- Engages the right-hand thread of a compass's radius spindle, and lifts clear when a lever is pressed.
- Datum: the spindle's axis; heights run forward from it.
- Spindle: 3.0 mm, pitch 0.75 mm, thread 0.45 mm deep, flanks 40° included.
- Guide: a pocket 3.23 mm long along the spindle, with round ends, and 2.45 mm across flats, in a bush that ends at height 3.8 mm.
- Lever: a fork with a 2.6 mm slot and rounded cheeks from height 5.1 to 7.2 mm. It presses backward with 9.5 N, or lifts by 1.1 mm while tipping 5.7°.
- The fork also turns 43° about the half nut's own axis as the leg swings.
- Load: 22 N along the spindle, without riding out of the thread.
- Runs dry. One side action per mould.
- 200,000 a year.

It has to slide, turn in a fork and run on a steel thread, all dry, so I mould it in acetal.

The body is 3.2 mm long and 2.3 mm across its flats, which keep the teeth in line with the spindle. It begins 0.9 mm in front of the axis, so the teeth wrap at most 110° of the thread and a side core can draw from them. Crests and roots stand 0.05 mm clear, so that the flanks carry. At 20° a side, 22 N tries to lift it with 22 × tan 20° = 8 N, less than the lever's 9.5 N.

Above the body everything is round, because the fork turns about it. A 4.6 mm shoulder takes the fork's push at height 5.1 mm. A 2.3 mm neck passes the slot, and a 5.1 mm button takes the lift. The button starts at 7.35 mm, so 0.15 mm of the stroke is lost; the remaining 0.95 mm still clears the 0.45 mm thread.

CAD program (FreeCAD, mm):

```python
"""Right half nut. The spindle's axis is the X axis; heights run forward, toward -Y."""

from math import asin, cos, radians, sin, sqrt, tan
import FreeCAD as App
import Part
from FreeCAD import Vector

THREAD_D, PITCH, THREAD_DEPTH, THREAD_ROOT, THREAD_ANGLE = 3, 0.75, 0.45, 0.18, 40
BUTTON_D, BUTTON_H, BUTTON_CROWN = 5.1, 1.1, 0.5
NUT_D, NUT_W, NUT_FOOT, NUT_PLAY, TOOTH_CLEAR = 3.2, 2.3, 0.9, 0.15, 0.05
NECK_D, SHOULDER_D, SHOULDER_T = 2.3, 4.6, 0.8
LEVER_T = 1.8
LEVER_Y = 5.4
KNUCKLE_D = 2.1
KNUCKLE_Y = LEVER_Y + LEVER_T - KNUCKLE_D / 2
BUTTON_Y = LEVER_Y + LEVER_T + NUT_PLAY


def threaded(start, end, clear=0.0):
    """A right-hand length of the spindle along x; one groove faces the front at the half nut. clear raises crests and roots, and leaves the flanks."""
    r, root, slope = THREAD_D / 2 + clear, THREAD_D / 2 - THREAD_DEPTH + clear, tan(radians(THREAD_ANGLE / 2))
    floor = THREAD_ROOT / 2 + clear * slope
    mouth = floor + (THREAD_DEPTH + 0.03) * slope
    profile = Part.makePolygon([
        Vector(root, 0, floor),
        Vector(root, 0, -floor),
        Vector(r + 0.03, 0, -mouth),
        Vector(r + 0.03, 0, mouth),
        Vector(root, 0, floor),
    ])
    helix = Part.Wire(Part.makeHelix(PITCH, PITCH, r))
    groove = helix.makePipeShell([profile], True, True)
    turns = range(int(start // PITCH) - 1, int(end // PITCH) + 2)
    grooves = [groove.translated(Vector(0, 0, k * PITCH)) for k in turns]
    rod = Part.makeCylinder(r, end - start, Vector(0, 0, start))
    rod.rotate(Vector(0, 0, 0), Vector(0, 0, 1), 100)
    thread = rod.cut(grooves)
    along = App.Rotation(Vector(0, -1, 0), Vector(0, 0, -1), Vector(1, 0, 0), "ZXY")
    thread.Placement = App.Placement(Vector(0, 0, 0), along)
    return thread


def flatted():
    """The half nut's section: round, with two flats that keep its teeth along the spindle."""
    r, z = NUT_D / 2, NUT_W / 2
    x = sqrt(r**2 - z**2)
    a, b, c, d = Vector(-x, 0, -z), Vector(x, 0, -z), Vector(x, 0, z), Vector(-x, 0, z)
    return Part.Face(Part.Wire([
        Part.LineSegment(a, b).toShape(),
        Part.Arc(b, Vector(r, 0, 0), c).toShape(),
        Part.LineSegment(c, d).toShape(),
        Part.Arc(d, Vector(-r, 0, 0), a).toShape(),
    ]))


top, seat = BUTTON_Y + BUTTON_H, KNUCKLE_Y - KNUCKLE_D / 2

# toothed body
section = flatted().translated(Vector(0, -NUT_FOOT, 0))
nut = section.extrude(Vector(0, -(seat - SHOULDER_T - NUT_FOOT), 0))
nut = nut.makeChamfer(0.25, [e for e in nut.Edges if abs(e.CenterOfMass.y + NUT_FOOT) < 1e-5])
nut = nut.cut(threaded(-NUT_D, NUT_D, TOOTH_CLEAR))

crown_r = ((BUTTON_D / 2) ** 2 + BUTTON_CROWN**2) / (2 * BUTTON_CROWN)
half = asin(BUTTON_D / 2 / crown_r) / 2
points = [
    Vector(0, -top - BUTTON_CROWN, 0),
    Vector(0, SHOULDER_T - seat, 0),
    Vector(SHOULDER_D / 2, SHOULDER_T - seat, 0),
    Vector(SHOULDER_D / 2, -seat, 0),
    Vector(NECK_D / 2, -seat, 0),
    Vector(NECK_D / 2, -BUTTON_Y, 0),
    Vector(BUTTON_D / 2 - 0.4, -BUTTON_Y, 0),
    Vector(BUTTON_D / 2, -BUTTON_Y - 0.2, 0),
    Vector(BUTTON_D / 2, -top, 0),
]
crown = Part.Arc(
    points[-1],
    Vector(crown_r * sin(half), -top - BUTTON_CROWN + crown_r * (1 - cos(half)), 0),
    points[0],
).toShape()
outline = Part.Wire(Part.makePolygon(points).Edges + [crown])
turned = Part.Face(outline).revolve(Vector(0, 0, 0), Vector(0, 1, 0), 360)
turned = turned.makeFillet(0.4, [e for e in turned.Edges if abs(e.CenterOfMass.y + top) < 1e-5])

result = nut.fuse(turned)
Part.show(result)
```
